- Job: a flap behind the thigh of a knee brace, between the rear strap and the leg. It spreads the strap's pressure over more of the thigh.
- Datum: the axis of the 10 mm stud that holds the strap's fixed end at the cuff's outer rear edge. The flap hangs on this stud too, under the strap.
- The strap is 40 mm wide. From the stud it runs straight for 11 mm, turns 24° on a 40 mm radius, then follows the thigh on about 80 mm. Its ring on the inner side is about 190 mm from the stud, and the flap must end before it.
- Above the strap the back of the thigh is free for at least 60 mm. Close below it, nearly edge to edge, a second 40 mm strap crosses the thigh. Toward the inner side that strap stands further off the leg, and the flap may reach under it.
- Load: up to 350 N in the strap. The flap itself must not be pulled.
- It must follow thighs of different girth, and stand sweat and sunlight.
- 1,500 a year.

The flap has to bend with the strap and still bridge beyond its edges. A 1 mm ASA sheet does both: on the tightest curve, near 39 mm radius, its surface strain is 0.5 / 39 = 1.3 %, so it can be cut flat and left for the strap to bend. ASA also stands sunlight.

Laser cutting needs no tool, which suits 1,500 a year and lets the outline change with the next size.

At the stud the sheet is as tall as the strap, 40 mm. Further round it grows to about 80 mm, mostly upward, so the pull reaches twice the strap's height of thigh. Toward the inner side its lower edge reaches up to 10 mm under the second strap, between that strap and the leg. It ends 171 mm from the stud, short of the ring. The corners are well rounded, because they lie against skin or cloth.

A single 10.5 mm hole drops over the stud. The far end is free, so the strap can tighten without pulling or buckling the sheet.

CAD program (CadQuery, mm):

```python
"""Thigh wing. x runs along the strap, y toward the leg and z down the thigh. The stud's axis is at x = 17, z = 0."""

from math import atan2, ceil, cos, degrees, radians, sin, tan
import cadquery as cq

KNEE_WIDTH = 100
COVER_FLOOR = 2.2
INNER_PLATE_T = 3.04
FLANGE_T = 1
ARM_T = 3.42
WASHER_T = 2.5
END_PLAY = 0.3
PLATE_GAP = FLANGE_T + ARM_T + WASHER_T + END_PLAY
UNDER_CAP = 1.6
INNER_PLATE_Y = KNEE_WIDTH / 2 + COVER_FLOOR
BUSH_Y = INNER_PLATE_Y + INNER_PLATE_T
OUTER_PLATE_Y = BUSH_Y + PLATE_GAP
UPRIGHT_Y = OUTER_PLATE_Y - UNDER_CAP
THIGH_RINGS = (100, -1, -3, 66), (200, -6, -13, 73)
THIGH_BLEND, THIGH_HOLD = (26, 100), 2
KNEE_FRONT, FLATNESS = 54, 3.8
KNEE_BACK, UPRIGHT_TAPER = 64, 0.018  # the sides stay flat toward the rear, and close in downward as the whole leg does
PLAY = 0.25  # round what sits in a moulded piece
STUD_D = 10
STUD_SUNK = 1
RIM_POINTS = 24  # points to each stretch of an edge
STRAP_T = 1.5
NOSE = 17
HOOK_R = 80  # the bend on which a strap closes
HEM_GAP = 0.1
LOOP_WIRE = 4
LOOP_SLOT = (8, 41)
LOOP_PITCH, FOLD_R = LOOP_SLOT[0] + LOOP_WIRE, (LOOP_WIRE + STRAP_T) / 2
CHAFE_NOSE = 15
CHAFE_REACH = 15
CHAFE_SEAT_H = 4.3
CHAFE_LAP = STRAP_T + HEM_GAP
CHAFE_T = CHAFE_LAP + STRAP_T
WING_T = 1
BLANK_H = 120
STRAP_ANCHOR, STRAP_LEAN = (-126, 159, 6.4), (-4, -9)
STRAP_RUN, LAST_R = ((0, 28), (40, 24), (HOOK_R, 110)), 30
POST_AT = 69
THIGH_WING_FLAT = [(1, -20, 16), (52, -21), (84, -46), (156, -52, 30), (188, -4), (188, 30, 12), (120, 30), (100, 20, 40), (1, 20, 16)]


def ease(share):
    share = min(max(share, 0), 1)
    return share * share * (3 - 2 * share)


def cone(angle, z):
    (z0, *first), (z1, *second) = THIGH_RINGS
    x, y, r = (a + (b - a) * (z - z0) / (z1 - z0) for a, b in zip(first, second))
    return x + r * cos(radians(angle)), y + r * sin(radians(angle))


def mixed(first, second, share):
    return [a + (b - a) * share for a, b in zip(first, second)]


def skin(angle, z):
    """A point of the frame's outer face."""
    (start, end), c, s = THIGH_BLEND, cos(radians(angle)), sin(radians(angle))
    depth, width = KNEE_FRONT if c > 0 else KNEE_BACK, UPRIGHT_Y + UPRIGHT_TAPER * min(z - start, 0)
    flat = (abs(c / depth) ** FLATNESS + abs(s / width) ** FLATNESS) ** (-1 / FLATNESS)
    share = min(max((z - start) / (end - start), 0), 1)
    spot = mixed((flat * c, flat * s), cone(angle, end + (z - end) / (1 + THIGH_HOLD * (1 - share))), ease(share))
    return cq.Vector(*spot, z)


def on_cuff(angle, z):
    """That point, and the way out from it."""
    p = skin(angle, z)
    return p, (skin(angle + 0.001, z) - p).cross(skin(angle, z + 0.001) - p).normalized()


def flowing(outline, spacing=2.5):
    """Points along an outline, counter-clockwise, with its corners rounded."""
    corners = [(cq.Vector(u, v, 0), r[0] if r else None) for u, v, *r in outline]
    if sum(a.cross(b).z for (a, _), (b, _) in zip(corners, corners[1:] + corners[:1])) < 0:
        corners.reverse()
    curves = []
    for k, (p, radius) in enumerate(corners):
        legs = corners[k - 1][0] - p, corners[(k + 1) % len(corners)][0] - p
        half = radians(180 - degrees(legs[0].getAngle(legs[1]))) / 2
        a, b = (p + leg.normalized() * min(leg.Length / 2, radius * tan(half) if radius else leg.Length) for leg in legs)
        curves.append((a, p, b, half))
    points = []
    for (a, p, b, half), (following, *_) in zip(curves, curves[1:] + curves[:1]):
        steps = ceil(max(degrees(half) / 9, (b - a).Length / spacing))
        for t in (i / steps for i in range(steps)):
            weights = (1 - t) ** 2, 2 * t * (1 - t) * cos(half), t * t
            points.append((a * weights[0] + p * weights[1] + b * weights[2]) * (1 / sum(weights)))
        steps = round((following - b).Length / spacing)
        points += [b + (following - b) * (i / steps) for i in range(steps)]
    return [(p.x, p.y) for p in points]


def distances(points):
    """How far along a closed row of points each one lies."""
    along = [0]
    for a, b in zip(points, points[1:] + points[:1]):
        along.append(along[-1] + (b - a).Length)
    return along


def rail(points, parameters):
    """A smooth closed curve through points, in short stretches."""
    spline = cq.Edge.makeSpline(points, periodic=True, parameters=parameters)
    along, parts = distances(points), ceil(len(points) / RIM_POINTS)
    inner_cuts = [spline.paramAt(along[len(points) * k // parts] / along[-1]) for k in range(1, parts)]
    cuts = [parameters[0], *inner_cuts, parameters[-1]]
    return [spline.trim(a, b) for a, b in zip(cuts, cuts[1:])]


def run_length(run):
    return sum(abs(radius) * radians(amount) if radius else amount for radius, amount in run)


def first_part(run, length):
    parts = []
    for radius, amount in run:
        if length <= 0:
            break
        whole = run_length([(radius, amount)])
        parts.append((radius, amount * min(length / whole, 1)))
        length -= whole
    return parts


def walk(run, length=None):
    """The place reached along a run: x points on, y toward the leg."""
    place = cq.Location()
    for radius, amount in run if length is None else first_part(run, length):
        if radius:
            place = place * cq.Location((0, radius, 0), (0, 0, amount)) * cq.Location((0, -radius, 0))
        else:
            place = place * cq.Location((amount, 0, 0))
    return place


def on_band(run, length, z, height):
    """A point at a height over the middle of a rolled sheet, away from the leg."""
    return cq.Vector(*(walk(run, length) * cq.Location((0, -height, z))).toTuple()[0])


def band_panel(run, thickness, outline):
    """A sheet that is cut to a flat outline and rolled along a run."""
    total = run_length(run)
    lengths = [total * k / 48 for k in range(49)]
    inner, outer = ([on_band(run, length, 0, height) for length in lengths] for height in (-thickness / 2, thickness / 2))
    blank = (
        cq.Workplane("XY", origin=(0, 0, -BLANK_H / 2))
        .spline(inner, parameters=lengths)
        .lineTo(outer[-1].x, outer[-1].y)
        .spline(outer[::-1], parameters=[total - length for length in reversed(lengths)])
        .close()
        .extrude(BLANK_H)
    )

    # the cut stands square to the sheet, and runs past both of its sides
    points = flowing(outline)
    parameters = distances([on_band(run, u, v, 0) for u, v in points])
    lower, upper = (rail([on_band(run, u, v, height) for u, v in points], parameters) for height in (-thickness, thickness))
    cut = cq.Shell.makeShell([cq.Face.makeRuledSurface(a, b) for a, b in zip(lower, upper)])
    return blank.split(cut).solids().filter(lambda piece: piece.BoundingBox().zlen < BLANK_H - 10)


def anchor_place():
    """Where the strap is anchored: x along it, z away from the leg."""
    angle, z, height = STRAP_ANCHOR
    p, n = on_cuff(angle, z)
    axis = cq.Vector(tan(radians(STRAP_LEAN[0])), tan(radians(STRAP_LEAN[1])), 1) * -1
    return cq.Location(cq.Plane(p + n * height, axis.cross(n), axis.cross(n).cross(axis)))


def band_place():
    return anchor_place() * cq.Location((-NOSE, 0, STRAP_T / 2), (-90, 0, 0))


def alongside(run, distance):
    """The run that lies so much nearer to the leg."""
    return [(radius and radius - distance, amount) for radius, amount in run]


def post_place():
    """At the post's shoulder; z points away from the leg, and lies in the plane of its strap."""
    z, band = STRAP_ANCHOR[1], cq.Plane(band_place())
    for _ in range(6):
        z -= (skin(POST_AT, z) - band.origin).dot(band.zDir) / band.zDir.z
    p, n = on_cuff(POST_AT, z)
    shoulder = cq.Plane(p, band.zDir.cross(n), n - band.zDir * n.dot(band.zDir))
    return cq.Location(shoulder) * cq.Location((0, 0, -STUD_SUNK))


def eye_place():
    """The middle of the chafe's eye, as a place of the strap's run."""
    band = cq.Plane(band_place())
    eye = cq.Plane(post_place() * cq.Location((0, 0, CHAFE_SEAT_H + CHAFE_T / 2)))
    spot = band.toLocalCoords(eye.origin)
    turn = degrees(atan2(eye.zDir.dot(band.yDir), eye.zDir.dot(band.xDir))) + 90
    return cq.Location((spot.x, spot.y, 0), (0, 0, turn))


def chafe_place():
    """The chafe's place, in the frame of the strap's run."""
    return eye_place() * cq.Location((0, 0, 0), (180, 0, 0)) * cq.Location((CHAFE_NOSE, -CHAFE_LAP / 2, 0), (0, 0, 180))


def standing_run():
    """From the strap's nose to its loop."""
    bend = cq.Plane(walk(STRAP_RUN) * cq.Location((0, LAST_R, 0)))
    wire = chafe_place() * cq.Location((CHAFE_NOSE + CHAFE_REACH, -FOLD_R, 0))
    x, y, _ = bend.toLocalCoords(cq.Vector(*wire.toTuple()[0])).toTuple()
    radius = LAST_R + FOLD_R
    straight = (x * x + y * y - radius * radius) ** 0.5
    return [*STRAP_RUN, (LAST_R, degrees(atan2(x, -y) - atan2(straight, radius)) % 360), (0, straight - LOOP_PITCH)]


THIGH_WING_RUN = alongside(standing_run(), (STRAP_T + WING_T) / 2)

stud_hole = cq.Workplane("XZ", origin=(NOSE, 0, 0)).circle(STUD_D / 2 + PLAY).extrude(WING_T, both=True)

result = band_panel(THIGH_WING_RUN, WING_T, THIGH_WING_FLAT).cut(stud_hole)
```
